- One layer of a motor's stator core, which is 42 mm long. It carries the alternating field and holds the coils.
- All sizes are from the motor's axis.
- Outside: a housing bore of 128 mm, which must grip the core by 0.08 mm.
- Inside: a rotor 89.1 mm across with 20 poles, at up to 600 rpm. The clear gap is 0.45 mm.
- Winding: 24 coils, one to a tooth, each of 124 turns of 0.5 mm wire. A needle 1.6 mm thick lays them from the bore.
- End insulators: three pegs of 1.5 mm at radius 61.5 mm, 120° apart, each behind a tooth. Moulded, so their radius varies a little.
- Layers must hold together before winding.
- 126,000 a year.

Twenty poles at 600 rpm give a field of only 100 Hz, so common 0.5 mm sheet is thin enough, and 84 layers make the 42 mm. At 126,000 a year a stamping die pays. The strip carries a bonding varnish, which joins the stack without welds or rivets.

The outside is 128.08 mm for the shrink fit, and the bore 90 mm. Each tooth is 5.2 mm wide with a shoe of 9.5 mm. That leaves slot mouths of about 2.3 mm, through which the needle passes. The slots are 14 mm deep. Their floor is flat behind each tooth, so the coil lies square, and the corners at each tooth's root and neck have a radius of 0.25 mm.

Three slots of 2.2 x 1.6 mm take the pegs. They run radially, so an insulator that has shrunk still fits and stays centred. They also line up the sheets for stacking.

The model, in build123d:

```python
"""Stator lamination."""

from build123d import *

SLOTS, STATOR_D, STATOR_BORE, SHRINK = 24, 128, 90, 0.08
SHEET_T = 0.5
YOKE_R, TOOTH_W, NECK_R, SHOE_W, ROOT_ROUND = 60.3, 5.2, 46.3, 9.5, 0.25
PEG_R = 61.5
PEGS = 3
PEG_HOLE, PEG_SLOT_L = 1.6, 2.2  # radial slots centre an insulator however it has shrunk, and line up the laminations for stacking


def tooth_sided(r):
    """The polygon with a flat at this radius behind each tooth."""
    with BuildSketch() as polygon:
        RegularPolygon(r, SLOTS, major_radius=False, rotation=180 / SLOTS)
    return polygon.sketch


def slot_corners(vertices):
    """The corners at the root and at the neck of a tooth."""
    return [v for v in vertices for r in (YOKE_R, NECK_R) if abs(Vector(v).length - Vector(r, TOOTH_W / 2).length) < 1e-3]


def lamination_outline():
    side = [(STATOR_BORE / 2 - 1, SHOE_W / 2), (NECK_R, SHOE_W / 2), (NECK_R, TOOTH_W / 2), (YOKE_R + 1, TOOTH_W / 2)]
    with BuildSketch() as outline:
        Circle((STATOR_D + SHRINK) / 2)
        add(tooth_sided(YOKE_R), mode=Mode.SUBTRACT)
        with PolarLocations(0, SLOTS):
            Polygon(*[(x, -y) for x, y in side], *side[::-1], align=None)
        Circle(STATOR_BORE / 2, mode=Mode.SUBTRACT)
        fillet(slot_corners(outline.vertices()), ROOT_ROUND)
    return outline.sketch


with BuildPart() as lamination:
    extrude(lamination_outline(), SHEET_T)
    with BuildSketch():
        with PolarLocations(PEG_R, PEGS):
            SlotOverall(PEG_SLOT_L, PEG_HOLE)
    extrude(amount=SHEET_T, mode=Mode.SUBTRACT)

result = lamination.part
```
